Design the power button for a toy quadcopter: the part between a thumb and a small switch on the circuit board. Take the top of the switch's plunger as zero, up positive.

- Plunger: round, 3.5 mm across; travel 0.25 mm at 3.4 N. The switch's body starts at −3.5.
- Canopy: a 12.0 mm hole, with a flat land underneath at +6.6, 14.4 mm across. Its outer surface is at about +8.5.
- The button must not fall out through the hole, and the canopy must never press it down, whatever the tolerances.
- It is placed on the switch before the canopy goes on, and has to stay there by itself.
- Must be found by feel. 50,000 a year.

With only 0.25 mm of travel, the main risk is a canopy that holds the switch down. So the retaining flange, 13.4 mm across, lies 0.7 mm below the canopy's land. It still overlaps the 12.0 mm hole by 0.7 mm all round and cannot come out.

The visible part is 11.4 mm across, which leaves 0.3 mm all round. Its top is at +9.3, about 0.8 mm proud of the canopy, and stays proud when pressed. A raised rim and a domed centre with a dish between them give the thumb something to find.

Underneath, a 5.4 mm stem rests on the plunger. Its end is slit into two jaws with a 3.41 mm bore that grip the top 2 mm, so the button stays put until the canopy closes. The jaws end 1.5 mm above the switch's body.

It is moulded in ABS with a 1.0 mm top and skirt. The slit opens downward, so no slide is needed.

The model, in FreeCAD:

```python
"""Power button. Heights count from the seam between the toy's shells; the top of the plunger, the brief's zero, is at z = 11."""

import math

import FreeCAD as App
import Part
from FreeCAD import Vector

WALL = 1.0
DRAFT = 0.6
FIRM_PRESS = 0.09
SLIP = 0.1
LEAD_IN = 0.3
BUTTON_D = 11.4
BUTTON_TOP = 20.3
BUTTON_RIM_W = 1.2
BUTTON_DISH = 0.4
BUTTON_DOME_D = 5.6
BUTTON_SEAT = 17.6
BUTTON_FLANGE_D = 13.4
BUTTON_STEM_D = 5.4
BUTTON_SLIT_L = 5.5
BUTTON_FLOAT = 0.7  # under the canopy, so that the shell never holds the switch down
PLUNGER_D = 3.5
PLUNGER_TOP = 7
PLUNGER_GRIP = 2
BOARD_T = 1.0
BOARD_Z = 3
BOARD_TOP = BOARD_Z + BOARD_T


def rib(length, width, start, end):
    """A drafted block along z that has this plan at start and widens toward end."""
    wires = []
    for z in (start, end):
        spread = abs(z - start) * math.tan(math.radians(DRAFT))
        x, y = length / 2 + spread, width / 2 + spread
        wires.append(Part.makePolygon([Vector(-x, -y, z), Vector(x, -y, z), Vector(x, y, z), Vector(-x, y, z), Vector(-x, -y, z)]))
    return Part.makeLoft(wires, True, True)


radius, stem, socket = BUTTON_D / 2, BUTTON_STEM_D / 2, (PLUNGER_D - FIRM_PRESS) / 2
shoulder = BOARD_TOP + PLUNGER_TOP
dish, under, flange = BUTTON_TOP - BUTTON_DISH, BUTTON_TOP - BUTTON_DISH - WALL, BUTTON_SEAT - BUTTON_FLOAT

dome_top, dome_edge, dome_r = Vector(0, 0, BUTTON_TOP), Vector(BUTTON_DOME_D / 2, 0, dish), 2 * BUTTON_DOME_D
chord = dome_edge - dome_top
sagitta = dome_r - math.sqrt(dome_r**2 - (chord.Length / 2) ** 2)
dome_mid = (dome_top + dome_edge) * 0.5 + Vector(-chord.z, 0, chord.x) * (sagitta / chord.Length)
dome = Part.Arc(dome_top, dome_mid, dome_edge).toShape()

points = [(BUTTON_DOME_D / 2, dish), (radius - BUTTON_RIM_W - BUTTON_DISH, dish), (radius - BUTTON_RIM_W, BUTTON_TOP), (radius - SLIP / 2, BUTTON_TOP), (radius, flange),
          (BUTTON_FLANGE_D / 2, flange), (BUTTON_FLANGE_D / 2, flange - WALL), (radius - WALL, flange - WALL), (radius - WALL - SLIP, under), (stem + 2 * SLIP, under),
          (stem, shoulder - PLUNGER_GRIP), (socket + LEAD_IN / 2, shoulder - PLUNGER_GRIP), (socket, shoulder - PLUNGER_GRIP + LEAD_IN), (socket, shoulder),
          (socket - SLIP * 2, shoulder), (socket - SLIP * 3, under), (0, under), (0, BUTTON_TOP)]
outline = Part.makePolygon([Vector(x, 0, z) for x, z in points])
section = Part.Face(Part.Wire([dome] + outline.Edges))
button = section.revolve(Vector(0, 0, 0), Vector(0, 0, 1), 360)

rim = [e for e in button.Edges if not e.Degenerated and isinstance(e.Curve, Part.Circle)
       and abs(e.Curve.Radius - (radius - SLIP / 2)) < 1e-4 and abs(e.CenterOfMass.z - BUTTON_TOP) < 1e-4]
button = button.makeFillet(BUTTON_RIM_W / 2, rim)

# The stem is slit into two jaws that spring onto the switch's plunger
slit = rib(2 * BUTTON_STEM_D, WALL, BUTTON_SLIT_L, 0)
button = button.cut(slit.translated(Vector(0, 0, shoulder - PLUNGER_GRIP)))

result = button
Part.show(result)
```
